A classroom robot shows its radio channel as a glowing heartbeat line on its front, and this part carries the light from four coloured lamps to the skin. Taking the centre of the heartbeat opening as datum, the opening is 22 mm wide and 16.8 high with strokes of 1.5 to 2 mm, in a 2 mm wall curved to a radius of about 39 mm round an upright axis, which at the lower left and right runs over into a barrel of 40 mm radius round a level axis 17.4 mm below the datum; the lamps sit on a board 9.7 mm behind the skin, at (-7, 0), (-1.3, 4.3), (7, 0) and (1.3, -4.3) mm. Behind the wall there is room for 12.9 mm to either side and 10.4 mm downwards, children will press on the front, and 8,000 are needed a year.

Four separate lamps have to read as one even line, so the part is moulded in a tinted polycarbonate that scatters light. Polycarbonate also takes the push of a finger on narrow strokes.

The heartbeat stands on a rectangular flange 24.6 by 19.4 mm. The flange joins the thin strokes into one piece, gives a broad face for glue inside the wall, and keeps the part from coming out through the front. It is about 1.25 mm thick and follows the wall's upright curve with 0.05 mm for glue. At the flange's two lower corners the wall runs over into the barrel and stands up to 1.2 mm off, so no glue holds there; that leaves about 350 of the 385 mm² of glue face.

The strokes are 0.1 mm a side smaller than the opening and end flush with the skin. The part is 3.3 mm thick in all. That leaves about 6.4 mm to the board, over which each lamp's light spreads. The gate is on the flange's edge, where no mark shows.

The part in FreeCAD (millimetres):

```python
"""Light guide. The origin is the middle of the robot's body, on the upright axis that the wall curves round and 17.4 mm below the heartbeat's centre; z is up and the front looks to -y."""

import FreeCAD as App
import Part
from FreeCAD import Vector

WALL = 2
FIT = 0.1  # play a side between mouldings
GLUE = 0.05  # bond line
FACE = 55  # origin to the top of the neck, the upright part of the body that holds the heartbeat
BARREL_R = 40
NECK_R, MOUTH_R = 39.7, 35
PANE_T, FLANGE_W, PANE_BACK = 3.3, 1.3, 22
PULSE_Z, PULSE_W, PULSE_H, PULSE_LINE, PULSE_SLIT = 17.4, 22, 16.8, 2, 1
PULSE_STEM, PULSE_PEAK, PULSE_KNEE = 1.5, 3.3, 4.4


def bulge(middle_r, end_r, half, inset):
    """A barrel about z whose side is one arc."""
    top, bottom = Vector(end_r - inset, 0, half), Vector(end_r - inset, 0, -half)
    side = Part.Arc(top, Vector(middle_r - inset, 0, 0), bottom).toShape()
    rest = Part.makePolygon([bottom, Vector(0, 0, -half), Vector(0, 0, half), top])
    profile = Part.Face(Part.Wire([side] + rest.Edges))
    return profile.revolve(Vector(0, 0, 0), Vector(0, 0, 1), 360)


def neck(inset=0):
    return bulge(NECK_R, MOUTH_R, FACE, inset)


def forward(outline, corner_r):
    """A front outline, drawn out along -y through the wall, with its outermost corners rounded."""
    prism = outline.extrude(Vector(0, -(BARREL_R + 1 - PANE_BACK), 0))
    corners = [e for e in prism.Edges
               if e.BoundBox.YLength > 1 and abs(e.CenterOfMass.x) > PULSE_W / 3]
    return prism.makeFillet(corner_r, corners)


def front_face(points):
    """A face on the front, from points in x and z about the heartbeat's centre."""
    corners = [Vector(x, -PANE_BACK, PULSE_Z + z) for x, z in points]
    return Part.Face(Part.makePolygon(corners + corners[:1]))


def pulse_outline(grow=0):
    line, stem, top = PULSE_LINE / 2, PULSE_STEM / 2, PULSE_H / 2
    half = [(stem, top), (-PULSE_PEAK, top), (-PULSE_KNEE, line), (-PULSE_W / 2, line), (-PULSE_W / 2, -line), (PULSE_STEM - PULSE_KNEE, -line),
            (-stem - PULSE_SLIT, top - PULSE_LINE), (-stem, top - PULSE_LINE)]
    outline = front_face(half + [(-x, -y) for x, y in half])
    if grow:
        outline = outline.makeOffset2D(grow, 2)  # sharp corners
    return outline


back_x, back_z = PULSE_W / 2 + FLANGE_W, PULSE_H / 2 + FLANGE_W
back = front_face([(-back_x, -back_z), (back_x, -back_z), (back_x, back_z), (-back_x, back_z)])
flange = forward(back, 2).common(neck(WALL + GLUE))

guide = forward(pulse_outline(-FIT), 0.8).common(neck())
guide = guide.fuse(flange).cut(neck(PANE_T)).removeSplitter()

result = guide
Part.show(result)
```
